Each folding arm of a drone is held open by a hand lever. The lever swings a roller over a fixed pin and past centre; in flight the arm's load then presses roller and pin together. This brief is for the roller.

- It turns on a 5.96 mm shoulder screw between two cheeks at least 19.2 mm apart.
- It runs over a hardened 6 mm pin, 16 mm long and parallel to the screw. In the shut position the two axes are 8.5 mm apart.
- Load: up to 3 kN across the line of contact, at full thrust.
- The lever is worked by hand several times a day. A dent would show as play in the arm.
- Fertilizer dust and water; no regular greasing.
- Quantity: 80,000 a year.

The pin's radius and the 8.5 mm between axes leave 5.5 mm for the roller's radius, so it is 11 mm across. At 18 mm wide it covers the whole 16 mm pin and keeps 0.6 mm to each cheek.

The contact decides the material. With 3 kN over 16 mm, steel cylinders of 11 and 6 mm press on each other with about 1,800 MPa at the middle of the line. Soft stainless would dent. Stainless 420 hardens to 50 HRC, which carries that pressure, and it still resists rust.

I turn the ring from bar, harden it, then grind bore and outside, because hardening moves both. The 6 mm bore leaves 0.04 mm on the screw, enough to turn without grease and little enough not to add play. Both outer edges are broken by 0.3 mm.

The part in OpenSCAD (millimetres):

```openscad
// Latch roller.

$fn = 96;

ROLLER_D = 11;
ROLLER_W = 18;
ROLLER_PIN = 6;

// Half section of a plain ring with broken outer edges.
function bushing(bore, d, length, edge = 0.3) = [
    [bore / 2, 0],
    [d / 2 - edge, 0],
    [d / 2, edge],
    [d / 2, length - edge],
    [d / 2 - edge, length],
    [bore / 2, length]
];

// Revolves a half section (r, z) about z.
module spun(profile) {
    rotate_extrude()
        polygon(profile);
}

spun(bushing(ROLLER_PIN, ROLLER_D, ROLLER_W));
```
